A robot's shoulder joint passes its cables through a hollow hub, beside the joint's motor. They need a smooth lining that comes out by hand.

Take z outwards along the axis from the arm's middle, and angles from the arm's length, seen from outside. The hub's bore is 110; it starts at z = 50 and ends at z = 92, Ø120. Behind it lies the arm's barrel, bore 118, which starts at z = 36. Two Ø10 windows in the hub, at 0° and 180°, z = 69.5, let a puller reach the bearing and must otherwise be shut. The bearing is Ø150 outside; its snap ring, 141 bore, reaches z = 93.6. The surrounding ear ends at z = 96 and turns 240° round the hub.

The motor is 80 square, with a flat facing −15°, up to z = 22, Ø68 to 52, then Ø54.4 to 72. Loose greased wires and hoses, Ø16 together, the thinnest wires AWG28 and under 1 mm thick, pass it at −15°. Its encoder lead leaves at 75°, z = 62. We need 500 a year.

The lining has to guide wires, cover the bearing and shut two windows. Printing it in PA12 powder makes all this one piece; a mould would need slides for the buttons and the inner guides, which 500 a year hardly repay. Tumbling smooths it for the wires.

The tube is 2 mm thick with 0.15 play in the hub. A Ø149 brim lies over the bearing, 0.8 above the snap ring, and ends flush with the ear. It leaves 0.5 to the ear's Ø150 bore, or 0.35 to 0.65 with the tube's play. A Ø145 brim would leave an open ring 2.5 mm wide, where a thin loose wire can drop in and be dragged as the ear turns. The mouth is rounded by 7 mm.

Each window gets a tapered button on a 12 x 18 tongue. It snaps 0.6 behind the bore's edge, and 0.78 at its sides, as its end is flat and the bore round. The near side, only 7.5 mm from the tongue's root, must bend in so far too, so the tongue strains up to 3 × 2 × 0.78 / (2 × 7.5²) = 4.2%. Printed PA12 stands that the few times the lining comes out, if its layers lie across the axis: along them it breaks only beyond 10%.

An 84° apron lies 1 mm off the motor's Ø68 body and covers its edges. Two Ø18 bollards carry it and keep the wires between them, in a way 16 mm deep. A 40 mm notch lets the encoder lead out.

The model, in FreeCAD:

```python
"""J2 hub liner."""

import FreeCAD as App
import Part
from FreeCAD import Vector
from math import sin, tan

LEAD_IN = 0.5
BEARING_2 = (120, 150, 16)
EAR_OUT = 96
BARREL_RING = 36
MOTOR_2_TURN = -75
HUB_2_BORE = 110
BEARING_2_AT = 73
PULLER_HOLE = 10
PULLER_AT, HUB_2_END = BEARING_2_AT + 1.5 - PULLER_HOLE / 2, BEARING_2_AT + BEARING_2[2] + 3
LINER_WALL = 2
LINER_PLAY = 0.15
LINER_BARB = 0.6
LINER_SLIT = 0.8
LINER_TONGUE_WIDTH, LINER_TONGUE_LENGTH = 12, 18
BOLLARD_D, BOLLARD_SPREAD, BOLLARD_AT, BOLLARD_ANGLE = 18, 27, 54, -90 - MOTOR_2_TURN
APRON, APRON_HALF = [(35, 23), (42, 23), (42, 27, 3), (37, 40, 20), (37, 60, 20), (31.5, 76, 6), (16, 76, 1.5), (16, 73.5), (28.8, 73.5), (35, 58)], 42
PLUG_NOTCH = (40, 68)  # in the liner, for the J2 encoder's lead

ORIGIN, X, Z = Vector(0, 0, 0), Vector(1, 0, 0), Vector(0, 0, 1)


def section_of(profile):
    """A face through corners (radius, z) or (radius, z, fillet)."""
    corners = [Vector(p[0], 0, p[1]) for p in profile]
    bends = []
    for k, p in enumerate(profile):
        corner = corners[k]
        if len(p) == 2:
            bends.append([corner])
            continue
        radius = p[2]
        back = (corners[k - 1] - corner).normalize()
        ahead = (corners[(k + 1) % len(corners)] - corner).normalize()
        half = back.getAngle(ahead) / 2
        reach = radius / tan(half)
        middle = corner + (back + ahead).normalize() * (radius / sin(half) - radius)
        bends.append([corner + back * reach, middle, corner + ahead * reach])
    edges = []
    for bend, following in zip(bends, bends[1:] + bends[:1]):
        if len(bend) == 3:
            edges.append(Part.Arc(*bend).toShape())
        edges.append(Part.LineSegment(bend[-1], following[0]).toShape())
    return Part.Face(Part.Wire(edges))


def spun(profile, turn=0):
    """A solid of revolution about z."""
    return section_of(profile).rotated(ORIGIN, Z, turn).revolve(ORIGIN, Z, 360)


def make_j2_hub_liner():
    """Keeps the harness off the barrel, the hub, the bearing and the motor. Its buttons, on sprung tongues, snap into the puller windows and shut them."""
    r, start, brim = HUB_2_BORE / 2 - LINER_PLAY, BARREL_RING + 1, BEARING_2[1] / 2 - 0.5  # keeps thin wires out of the gap to the ear
    bore, under, collar = r - LINER_WALL, EAR_OUT - 1.6, BEARING_2[0] / 2
    liner = spun([(bore, start, 1), (r - LEAD_IN, start), (r, start + 2), (r, HUB_2_END), (collar, HUB_2_END), (collar, under),
                  (brim, under), (brim, EAR_OUT, 1), (bore, EAR_OUT, 7)], 90)

    root = LINER_TONGUE_WIDTH / 2 - LINER_TONGUE_LENGTH
    slit_width = LINER_TONGUE_WIDTH + 2 * LINER_SLIT
    slit = Part.makeBox(HUB_2_BORE, LINER_TONGUE_LENGTH + LINER_SLIT, slit_width,
                        Vector(-HUB_2_BORE / 2, root, PULLER_AT - slit_width / 2))
    tongue = Part.makeBox(HUB_2_BORE, LINER_TONGUE_LENGTH, LINER_TONGUE_WIDTH,
                          Vector(-HUB_2_BORE / 2, root, PULLER_AT - LINER_TONGUE_WIDTH / 2))
    liner = liner.cut(slit.cut(tongue))

    buttons = [Part.makeCone((PULLER_HOLE + 0.6) / 2, (PULLER_HOLE - 1) / 2, HUB_2_BORE / 2 + LINER_BARB - (r - 1),
                             Vector(way * (r - 1), 0, PULLER_AT), X * way) for way in (1, -1)]
    liner = liner.fuse(buttons)

    notch = Part.makeBox(2 * r, PLUG_NOTCH[0], PLUG_NOTCH[1], Vector(0, -PLUG_NOTCH[0] / 2, 0))
    notch = notch.makeFillet(6, [e for e in notch.Edges if e.BoundBox.XLength > r])
    liner = liner.cut(notch.rotated(ORIGIN, Z, -MOTOR_2_TURN))

    apron = section_of(APRON).rotated(ORIGIN, Z, BOLLARD_ANGLE - APRON_HALF).revolve(ORIGIN, Z, 2 * APRON_HALF)
    between = spun([(r - 1, start), (r - 1, EAR_OUT), (29, EAR_OUT), (30.5, 74), (36, 59), (36, start)], 180)
    bollard = Part.makeCylinder(BOLLARD_D / 2, r, Vector(0, 0, BOLLARD_AT), X).common(between)
    bollards = [bollard.rotated(ORIGIN, Z, BOLLARD_ANGLE + way * BOLLARD_SPREAD) for way in (1, -1)]
    return liner.fuse([apron] + bollards).removeSplitter()


result = make_j2_hub_liner()
Part.show(result)
```
